Needed: the last gear of a small gearmotor together with the axle end that carries the wheel, 16,000 a year.

Distances run along the axle from the gearbox's joint plane.
- Driven 4:1 by a 9-tooth pinion: module 0.5, 20 degrees, profile shift +0.55, tips 5.95 mm and roots 3.7 mm across, 11.25 mm away, from 4.9 to 7.7 mm.
- A loose gear's thrust face lies at 5.15 mm, the case's at 7.85 mm; leave 0.15 mm to each.
- Case bore 5.6 mm, from 7.85 to 10.7 mm, narrowing outwards by 0.6 degrees a side.
- A 2 mm steel pin enters from the gear's side, up to 13 mm; from 5.5 to 9.5 mm it is knurled, 2.06 mm over the crests.
- Coupling on the last 7 mm, up to 18.5 mm: 5.4 mm round, flats 3.7 mm apart.
- A 1.8 mm thread-forming screw enters the end, its tip at 13.5 mm.
- 80 mN m stalled; wheel load up to 15 N at 39 mm.
- Greased, indoors.

Gear and axle end are one moulding, so the 80 mN m goes from teeth to flats without a joint. Acetal runs well in a greased plastic bore and takes a formed thread.

The gear has 36 teeth, 2.4 mm wide, and meets 80 / 9 = 8.9 N at stall. Its profile shift of −0.55 cancels the pinion's, so the pair keeps 11.25 mm centres. Its tips clear the pinion's roots by 0.125 mm.

The journal starts at 5.5 mm and has the same 0.6 degree draft as its bore, so the play stays even along it.

The flats begin at 10.5 mm. There the wheel gives 15 × 28.5 = 428 N mm, or 43 MPa in the plastic alone, so they run out in a 0.9 mm radius and the steel pin's bore continues past them to 13 mm. A 1.44 mm pilot takes the screw. The gate sits in a well 0.4 mm deep, below the thrust face.

CAD program (FreeCAD, mm):

```python
"""Output gear."""

import math
import FreeCAD as App
import Part
from FreeCAD import Vector

DRAFT = 1
CORE_DRAFT = 0.6
LEAD_IN = 0.3
PRESS = 0.03  # the bore is so much smaller than the pin's plain part
PIN_D = 2
PILOT = 0.8  # of a thread-forming screw's diameter
WHEEL_SCREW = (1.8, 25)  # half of the axle's flats at most
AXLE_D = 5.4  # TT motor axle
AXLE_FLATS = 3.7
AXLE_HALF = 18.5
AXLE_FLAT_LENGTH = 8
JOURNAL_D = 5.5  # its bore has the same draft
AXLE_ROOT_R = 0.9  # where the flats run out
AXLE_PIN_LENGTH = 22  # it runs on past the root of the flats, into the coupling
AXLE_PIN_Z = -9
AXLE_PILOT_DEPTH = 6.3
PRESS_BORE = PIN_D - PRESS
MODULE = 0.5
PRESSURE_ANGLE = 20
BACKLASH = 0.1
OUTPUT_TEETH = 36
TOOTH_FORMS = {OUTPUT_TEETH: (-0.55, 1.1, 1.25)}
ROOT_ROUND = 0.15  # least height of the round between two flanks; here it starts at the base circle and is 0.36 high
OUTPUT_Z = (5.3, 7.7)
GATE_WELL = (1.8, 0.4)  # keeps a torn gate under the gear's face
GATE_X = 3.5  # outside the thrust faces


def tan(degrees):
    return math.tan(math.radians(degrees))


def polar(radius, degrees):
    return Vector(radius * math.cos(math.radians(degrees)), radius * math.sin(math.radians(degrees)), 0)


def post(d, start, end, draft=DRAFT):
    """A round boss or core pin along z, d across at its start and drafted toward its end."""
    length = abs(end - start)
    return Part.makeCone(d / 2, d / 2 - length * tan(draft), length, Vector(0, 0, start), Vector(0, 0, end - start))


def rod(d, start, end):
    return Part.makeCylinder(d / 2, abs(end - start), Vector(0, 0, min(start, end)))


def mouth(d, z, way):
    """The lead-in of a hole that runs from z toward way."""
    return Part.makeCone(d / 2 + LEAD_IN, d / 2 - LEAD_IN, 2 * LEAD_IN, Vector(0, 0, z), Vector(0, 0, way))


def gear_outline(teeth):
    """An involute spur gear with round roots and a tooth on +x."""
    (shift, addendum, dedendum), angle = TOOTH_FORMS[teeth], math.radians(PRESSURE_ANGLE)
    pitch = MODULE * teeth / 2
    base, root, tip = pitch * math.cos(angle), pitch + MODULE * (shift - dedendum), pitch + MODULE * (shift + addendum)
    thickness = MODULE * (math.pi / 2 + 2 * shift * math.tan(angle)) - (BACKLASH if shift < 0 else 0)

    def half_tooth(r):
        roll = math.acos(min(base / r, 1))
        return math.degrees(thickness / 2 / pitch + math.tan(angle) - angle - math.tan(roll) + roll)

    start, step = max(base, root + ROOT_ROUND), 360 / teeth
    flank = (start, (2 * start + tip) / 3, tip)
    edges = []
    for k in range(teeth):
        rising = [polar(r, k * step - half_tooth(r)) for r in flank]
        falling = [polar(r, k * step + half_tooth(r)) for r in reversed(flank)]
        next_start = polar(start, (k + 1) * step - half_tooth(start))
        edges.append(Part.Arc(*rising).toShape())
        edges.append(Part.Arc(rising[-1], polar(tip, k * step), falling[0]).toShape())
        edges.append(Part.Arc(*falling).toShape())
        edges.append(Part.Arc(falling[-1], polar(root, (k + 0.5) * step), next_start).toShape())
    return Part.Face(Part.Wire(edges))


def toothed(teeth, low, high):
    return gear_outline(teeth).translated(Vector(0, 0, low)).extrude(Vector(0, 0, high - low))


def gate_well(way=1):
    """The dimple round a pin gate, sunk toward way."""
    return post(GATE_WELL[0], 0, way * GATE_WELL[1], 20 * DRAFT)


def axle_end(shoulder):
    """One end of the axle from its shoulder out: the journal, two flats that run out in a radius, and the pilot hole for a wheel screw."""
    end = rod(AXLE_D, shoulder, AXLE_HALF)
    end = end.fuse(post(JOURNAL_D, shoulder, AXLE_HALF - AXLE_FLAT_LENGTH, CORE_DRAFT)).removeSplitter()
    flat = Part.makeBox(2 * AXLE_D, AXLE_D, 2 * AXLE_FLAT_LENGTH, Vector(-AXLE_D, AXLE_FLATS / 2, AXLE_HALF - AXLE_FLAT_LENGTH))
    flat = flat.makeFillet(AXLE_ROOT_R, [e for e in flat.Edges if e.BoundBox.XLength > AXLE_D])
    end = end.cut([flat, flat.rotated(Vector(0, 0, 0), Vector(0, 0, 1), 180)]).removeSplitter()
    end = end.makeChamfer(LEAD_IN, [e for e in end.Edges if e.CenterOfMass.z > AXLE_HALF - 0.01])
    return end.cut(rod(PILOT * WHEEL_SCREW[0], AXLE_HALF, AXLE_HALF - AXLE_PILOT_DEPTH))


gear = toothed(OUTPUT_TEETH, *OUTPUT_Z)
gear = gear.fuse(axle_end(OUTPUT_Z[1])).removeSplitter()
gear = gear.cut(rod(PRESS_BORE, OUTPUT_Z[0], AXLE_PIN_Z + AXLE_PIN_LENGTH))
gear = gear.cut(mouth(PRESS_BORE, OUTPUT_Z[0], 1))
gear = gear.cut(gate_well().translated(Vector(GATE_X, 0, OUTPUT_Z[0])))

result = gear.removeSplitter()
Part.show(result)
```
